A palletizing robot stands on a base with two long steel tubes, each 50.8 mm wide and 101.6 mm high, with 4.76 mm walls and 6 mm outer corners. This part closes a tube's end. At the two front ends it also gives a floor anchor bracket something to bolt to. The bracket is 6.35 mm thick and takes two M10 x 25 screws with 2 mm washers, 22 mm above and below the tube's centre. When the arm brakes, its 800 N m twist can pull about 1.1 kN along one tube. Two more of these plates close the outer ends of the robot's two pallet stop beams, which are tubes of the same section, and hold the same brackets there. The hall is dry, and 900 are needed a year, six for each of 150 robots.

The end must close the tube and hold two M10 screws where no one can reach a nut. A plate with its own threads does both. I cut it by laser from 12.7 mm S235, which welds to the tube, and tap the holes in a drill jig.

Washer and bracket use 8.35 mm of the 25 mm screw. The other 16.65 mm fills the plate's whole thread, 12.7 mm or 1.27 diameters, and ends in the hollow tube. Even if one screw took the whole 1.1 kN, that is little for an M10.

The outline repeats the tube's, 50.8 x 101.6 mm with 6 mm corners, so the welder lines up the edges by eye or straightedge. The two holes lie 44 mm apart on the centre line, with more than 20 mm of steel from each to the nearest edge. Powder coat goes on with the finished base or stop beam.

CAD program (build123d, mm):

```python
"""Beam end."""

from build123d import *

BEAM_W = 50.8
BEAM_H = 101.6
BEAM_R = 6
END_T, END_PITCH = 12.7, 44  # tapped plates that close the beams
DOWN = (Align.CENTER, Align.CENTER, Align.MAX)


def spots(points, z=0, turn=Rot()):
    return [Pos(x, y, z) * turn for x, y in points]


def rounded(w, h, r, at=(0, 0), plane=Plane.XY):
    with BuildSketch(plane) as sketch:
        with Locations(at):
            RectangleRounded(w, h, r)
    return sketch.sketch


def drill(places, d, depth):
    with Locations(*places):
        Cylinder(d / 2, depth, align=DOWN, mode=Mode.SUBTRACT)


w = BEAM_W
l = BEAM_H
t = END_T
r = BEAM_R
holes = [(0, -END_PITCH / 2), (0, END_PITCH / 2)]
d = 10

with BuildPart() as part:
    extrude(rounded(w, l, r), t)
    if holes:
        drill(spots(holes, t), d, t)

result = part.part
```
